This hollow shaft runs through a robot's forearm and turns its wrist. A second shaft, 12 mm thick, turns independently inside it.

Distances from the wrist end:

- 0–16: bevel gear, bore 25, set screw.
- 17–29: locating ball bearing, bore 25, with a 1 mm shim on each side.
- 31–38: oil seal for a 26 mm shaft.
- 674–686: floating bearing, bore 25.
- 1116–1125: floating bearing, bore 25.
- 1126–1149: belt wheel, bore 25, M6 set screw at 1143.5.
- Inside each end: a bearing 21 × 5, then a seal 19 × 3.
- Inside at 384 and 764: bearings 18 mm outside, to be bonded in place.

The shaft goes in from the wrist end, through the nearer floating bearing; the farther one is then slid on from behind. It carries 5 N m at most and turns at up to 5,000 rpm. Twenty a year.

Speed matters more than torque here: 5 N m makes only about 2 MPa. Between the bearings at 23 and 680 mm the span is 657 mm. A tube of 26/18.2 mm, with the inner shaft's mass on it, whirls at about 7,500 rpm, half as much again as it runs.

I saw it from drawn C45 tube. The 18.2 mm bore lets the 18 mm bearings slide in, and a 2 mm cross hole at each lets the adhesive in.

Behind the middle seat the outside is 24.98 mm, so both floating bearings slide along it to their seats; the seats themselves are ground to 25.00 and 25.01. At the wrist end the 25.9 mm seal track forms the locating bearing's shoulder. The lip runs there at π × 0.0259 × 83 = 6.8 m/s, so the track is induction-hardened and ground, which C45 allows. The track's edge toward the wrist stands 0.45 mm above the bearing's seat, and left sharp it would cut the lip as the seal is pushed on from there. So that edge is rounded to 0.2 mm and polished, which leaves 0.25 mm of shoulder for the shim, and the seal goes on over a thin sleeve. Flats 0.4 mm deep take the set screws. But the belt wheel's screw presses 5.5 mm from the rear end, partly over the inner bearing, where the wall under the flat is only 1.6 mm: fully tightened, it would dent that bearing. So I have the wheel bonded on with retaining compound, and its screw tightened to 1 N m only. 5 N m is 400 N at the wheel's bore, or 0.2 MPa over its 1,800 mm², which the compound holds many times over. To come off again the wheel must be heated, after which the inner bearing and seal under it, and the floating bearing 1 mm beside it, are renewed.

The model, in build123d:

```python
"""Bend shaft. It lies along z, which runs toward the wrist; z = 0 is the wrist's centre, 26 mm beyond the shaft's wrist end."""

from collections import namedtuple
from build123d import *

ADD, CUT = Mode.ADD, Mode.SUBTRACT
X, Y, Z = Vector(1, 0, 0), Vector(0, 1, 0), Vector(0, 0, 1)
CENTRE = ((0, 0),)
FLAT = 0.4  # depth of the flat under a set screw that has no key beside it
SHOULDER_OUT, SHOULDER_UP, LOWER_ARM, ELBOW_UP, FOREARM, WRIST = 150, 640, 870, 100, 950, 175
Reducer = namedtuple("Reducer", "outside pilot spigot flange top output face recess case_bolts output_bolts input bore reach ratio kg kind")
REDUCERS = {  # bolts: circle, count, thread; catalogue units with their own output bearing and seal
    "base": Reducer(345, 280, 40, 30, 50, 230, 62, 5, (314, 12, 12), (180, 8, 16), 90, 74, 96, 35, 55, "hollow cycloidal reducer, size 200C, angular-contact bearings"),
    "shoulder": Reducer(325, 270, 55, 30, 55, 230, 70, 5, (298, 12, 12), (180, 8, 16), 55, 35, 95, 141, 44, "cycloidal reducer, size 320E, angular-contact bearings"),
    "elbow": Reducer(221, 180, 35, 20, 33, 150, 45, 5, (202, 12, 8), (116, 8, 12), 40, 22, 56, 145, 14, "cycloidal reducer, size 125N, angular-contact bearings"),
    # 50 kg at the tool point and the forearm tilt axis 4 with 750 N m, and with 1730 N m in its hardest start
    "roll": Reducer(185, 150, 55, 15, 25, 120, 33, 4, (166, 8, 6), (96, 6, 8), 54, 42, 35, 59, 11, "hollow cycloidal reducer, size C25, tapered-roller bearings for 1850 N m"),
    "bend": Reducer(138, 112, 12, 15, 28, 90, 36, 3, (126, 8, 5), (68, 6, 8), 25, 0, 37, 120, 3.4, "high-torque strain wave reducer, size 32, 281 N m mean, 459 peak, crossed-roller bearing"),
    "flange": Reducer(108, 86, 12, 15, 24, 68, 30, 3, (97, 8, 5), (48, 6, 6), 12, 0, 40, 100, 1.6, "high-torque strain wave reducer, size 25, 140 N m mean, 204 peak, crossed-roller bearing")}
BEARINGS = {"6818": (90, 115, 13), "6909": (45, 68, 12), "6808": (40, 52, 7), "6905": (25, 42, 9), "6005": (25, 47, 12), "6202": (15, 35, 11), "6201": (12, 32, 10), "6801": (12, 21, 5), "6701": (12, 18, 4)}
SEAT = {size: (outer - 0.01, wide) for size, (_, outer, wide) in BEARINGS.items()}  # M7
SEALS = {"Nose": (26, 42, 7), "Inner": (12, 19, 3), "Wrist": (50, 68, 8)}  # radial shaft seals, DIN 3760: shaft, seat, width
SEATS = {  # where each reducer's case lies on the link that houses it; z points to the output
    "base": Plane((0, 0, 287), X, -Z), "shoulder": Plane((SHOULDER_OUT, 85, SHOULDER_UP), X, Y), "elbow": Plane((0, 165, LOWER_ARM), X, -Y),
    "roll": Plane((200, 0, ELBOW_UP), Y, X), "bend": Plane((0, -56, 0), X, -Y), "flange": Plane((128, 0, 0), Y, X)}
ORIGINS = {"base": (0, 0, 0), "shoulder": (SHOULDER_OUT, 0, SHOULDER_UP), "elbow": (0, 0, LOWER_ARM), "roll": (FOREARM, 0, ELBOW_UP), "bend": (0, 0, 0), "flange": (WRIST, 0, 0)}
HUBS = {axis: Plane(seat.origin - Vector(ORIGINS[axis]), seat.x_dir, seat.z_dir).offset(REDUCERS[axis].face) for axis, seat in SEATS.items()}  # the output's face on the other link
ELBOW_REAR = -170
SHAFTS_REAR = ELBOW_REAR - FOREARM
BEND_SHAFT, FLANGE_SHAFT = (SHAFTS_REAR - 55, -26), (SHAFTS_REAR - 72, -10)  # ends, from the wrist centre
BEND_TUBE, BEND_BORE, BEND_SHAFT_D = 26, 18.2, 24.98  # the tube, and its rear length, which slides through the bearings up to their seats
BEND_SEATS = {"rear": (25, SHAFTS_REAR - 31, SHAFTS_REAR - 22), "middle": (25.01, HUBS["roll"].origin.X, HUBS["roll"].origin.X + 24), "front": (25.01, -56, BEND_SHAFT[1])}  # diameter, from, to
SEAL_TRACK = (25.9, -68, BEND_SEATS["front"][1])  # hardened and ground for the nose's seal, as DIN 3760 asks
TRACK_EDGE = 0.2  # radius of the track's edge toward the wrist, polished to spare the seal's lip; the rest of the step is the shim's shoulder
STEADIES = (-790, -410)  # bearings between the two shafts: the inner one runs to 5000 rpm, and would whirl at 10000
FLANGE_SHAFT_D = 12
GLUE_HOLE = 2
FLATS = {"Bend shaft": (25, [(BEND_SHAFT[0], BEND_SHAFT[0] + 20), (-42, BEND_SHAFT[1])]), "Flange shaft": (FLANGE_SHAFT_D, [(FLANGE_SHAFT[0], FLANGE_SHAFT[0] + 14), (-26, FLANGE_SHAFT[1])]),
         "Wrist spindle": (12, [(10, 25.5)]), "Roll tube": (40, [(0, 12)])}
INNER_SEAL_DEEP = 10


def outline(plane, points):
    """A closed sketch through points; a third number rounds that corner."""
    with BuildSketch(plane) as sketch:
        with BuildLine():
            Polyline(*[p[:2] for p in points], close=True)
        make_face()
        for x, y, radius in (p for p in points if len(p) == 3):
            fillet(sketch.vertices().sort_by_distance((x, y, 0))[0], radius)
    return sketch.sketch


def disc(plane, d, z0, z1, mode=ADD, spots=CENTRE):
    with BuildSketch(plane.offset(z0)) as sketch:
        with Locations(*spots):
            Circle(d / 2)
    extrude(sketch.sketch, z1 - z0, dir=plane.z_dir, mode=mode)


def block(xs, ys, zs, mode=ADD):
    with Locations((sum(xs) / 2, sum(ys) / 2, sum(zs) / 2)):
        Box(*(abs(b - a) for a, b in (xs, ys, zs)), mode=mode)


def turned(plane, profile, mode=ADD):
    """Revolves (diameter, z) or (diameter, z, corner radius) about the plane's normal."""
    half = outline(Plane(plane.origin, plane.x_dir, -plane.y_dir), [(p[0] / 2, *p[1:]) for p in profile])
    revolve(half, Axis(plane.origin, plane.z_dir), mode=mode)


def flats(shaft, spans):
    for span in spans:
        block((-shaft / 2, shaft / 2), (shaft / 2 - FLAT, shaft / 2 + 1), span, CUT)


def flipped(plane):
    return Plane(plane.origin, plane.x_dir, -plane.z_dir)


rear, front = BEND_SHAFT
with BuildPart() as shaft:
    disc(Plane.XY, BEND_SHAFT_D, rear, front)
    for journal in BEND_SEATS.values():
        disc(Plane.XY, *journal)
    track, back, edge = SEAL_TRACK
    turned(Plane.XY, [(0, back), (track, back), (track, edge, TRACK_EDGE), (0, edge)])
    disc(Plane.XY, BEND_TUBE, BEND_SEATS["middle"][2], SEAL_TRACK[1])
    disc(Plane.XY, BEND_BORE, rear, front, CUT)
    for end in (flipped(Plane.XY.offset(rear)), Plane.XY.offset(front)):
        for seat, deep in (SEAT["6801"], (SEALS["Inner"][1], INNER_SEAL_DEEP)):
            turned(end, [(0, 0), (seat, 0), (seat, -deep), (0, -deep - 0.3 * seat)], CUT)
    disc(Plane.XZ, GLUE_HOLE, 0, BEND_TUBE, CUT, [(0, z) for z in STEADIES])
    flats(*FLATS["Bend shaft"])  # the belt wheel is bonded on as well, and its screw tightened to 1 N m only

result = shaft.part
```
